A robot's camera mast folds down by hand and stays wherever it is left. Its foot must grip the 32 mm mast tube, let it be taken out again, and form one half of the friction hinge. The hinge's axis crosses the tube's at a right angle. Its friction disc, 36 mm outside and 1 mm thick, is glued to the foot 25 mm from the tube's axis. An M8 screw on the hinge's axis pulls the foot against the disc with 7 kN and ends 16.8 mm from the tube's axis. A 6 mm stop pin stands in the same face, 12.5 mm above the hinge. The hinge slips at 33 N m. The robot works outdoors, and 40 feet are made a year.

The foot is a clamp and a hinge face in one, so I mill it from a block of 6061.

The block is 40 × 40 mm at the hinge. Its rounded edges leave a flat 34 mm wide, so the 36 mm disc overhangs by 1 mm at each side. Between this face and the 32 mm bore there are 9 mm of metal, of which the M8 screw at its full 22 mm would use 8.7 mm and stop 0.3 mm short of the tube. That gap is too small: a stock screw may be 0.42 mm longer. It would then press 0.12 mm into the tube, jam it and take force off the hinge. So I have the screw's end ground back to a length of 21.5 mm before it is fitted. That leaves a gap of 0.8 mm and 8.2 mm of thread. At half the thread's cylinder, 7,000 / (π × 7.2 × 8.2 / 2) = 75 MPa in shear, which 6061-T6 bears.

The socket holds the tube over 40 mm of length. On the side away from the hinge it is split by a 2 mm slit between two lugs, and two M4 screws, 20 mm apart, draw it shut. Being opposite, the slit leaves the hinge face flat when the clamp closes. The stop pin is pressed in with 0.02 mm of interference.

CAD program (FreeCAD, mm):

```python
"""Mast foot."""

import FreeCAD as App
import Part
from FreeCAD import Vector
from math import sin, tan

X, Y, Z = Vector(1, 0, 0), Vector(0, 1, 0), Vector(0, 0, 1)
CLEAR = {2: 2.4, 2.5: 2.9, 3: 3.4, 4: 4.5, 5: 5.5, 6: 6.6, 8: 9}
CAP_HEAD = {2: 3.8, 2.5: 4.5, 3: 5.5, 4: 7, 5: 8.5, 6: 10, 8: 13}
PRESS = 0.02
LEAD_IN = 0.5
SLIT = 2
SLIT_FLOOR = -8
MAST_ARM_X = 65
MAST_LINK_T = 8
MAST_X = 31
STOP_R = 12.5
STOP_PIN = 6
MAST_TUBE = (32, 1.9)
MAST_FOOT_Z = (-20, 20)
FRICTION_DISC = (16, 36, 1)


def outline(*points):
    """A closed face through (x, y, radius); the radius rounds that corner."""
    spans = []
    for before, here, after in zip(points[-1:] + points[:-1], points, points[1:] + points[:1]):
        p, size = Vector(here[0], here[1], 0), here[2]
        a = (Vector(before[0], before[1], 0) - p).normalize()
        b = (Vector(after[0], after[1], 0) - p).normalize()
        half = a.getAngle(b) / 2
        back = size / tan(half)
        crown = p + (a + b).normalize() * (size / sin(half) - size)
        spans.append((p + a * back, crown, p + b * back))
    edges = []
    for (start, crown, end), (following, _, _) in zip(spans, spans[1:] + spans[:1]):
        edges.append(Part.Arc(start, crown, end).toShape())
        edges.append(Part.LineSegment(end, following).toShape())
    return Part.Face(Part.Wire(edges))


def seat(d, mouth, floor, lead=LEAD_IN):
    """A bore with a chamfer at its mouth."""
    bore = Part.makeCylinder(d / 2, mouth - lead - floor, Vector(0, 0, floor))
    chamfer = Part.makeCone(d / 2, d / 2 + lead, lead, Vector(0, 0, mouth - lead))
    return bore.fuse(chamfer)


def counterbored(screw, x, z, mouth, floor, end):
    return [Part.makeCylinder(CLEAR[screw] / 2, end - mouth, Vector(x, mouth, z), Y),
            Part.makeCylinder((CAP_HEAD[screw] + 0.7) / 2, floor - mouth, Vector(x, mouth, z), Y)]


def clamp_slit(part, screw, screw_x, lug, levels, start, end):
    """The slit through a lug, and the holes of the screws that draw it shut from -y."""
    slit = Part.makeBox(SLIT_FLOOR - (screw_x - 8), SLIT, end - start, Vector(screw_x - 8, -SLIT / 2, start))
    part = part.cut(slit).removeSplitter()
    for z in levels:
        for hole in counterbored(screw, screw_x, z, -40, -lug + 2, 0):
            part = part.cut(hole)
        part = part.cut(Part.makeCylinder(screw / 2, 40, Vector(screw_x, 0, z), Y))
    return part.removeSplitter()


MAST_FOOT_X = MAST_ARM_X - MAST_LINK_T - FRICTION_DISC[2] - MAST_X
MAST_SCREW_X, MAST_LUG, MAST_FOOT_SCREWS = -25, 8, (-10, 10)


def make_mast_foot():
    """A split socket of 32; its origin is on the pivot."""
    low, high = MAST_FOOT_Z
    profile = outline((MAST_FOOT_X, -20, 3), (MAST_FOOT_X, 20, 3), (-13, 20, 16), (-20, MAST_LUG, 6),
                      (MAST_SCREW_X - 6, MAST_LUG, 2), (MAST_SCREW_X - 6, -MAST_LUG, 2), (-20, -MAST_LUG, 6),
                      (-13, -20, 16))
    part = profile.translated(Z * low).extrude(Z * (high - low))
    part = part.cut(seat(MAST_TUBE[0], high, low)).removeSplitter()
    part = clamp_slit(part, 4, MAST_SCREW_X, MAST_LUG, MAST_FOOT_SCREWS, low, high)
    # M8; its screw is ground to a length of 21.5, to stay clear of the tube
    part = part.cut(Part.makeCylinder(8 / 2, MAST_FOOT_X, Vector(0, 0, 0), X)).removeSplitter()
    stop = Part.makeCylinder((STOP_PIN - PRESS) / 2, MAST_FOOT_X, Vector(0, 0, STOP_R), X)
    return part.cut(stop).removeSplitter()


result = make_mast_foot()
Part.show(result)
```
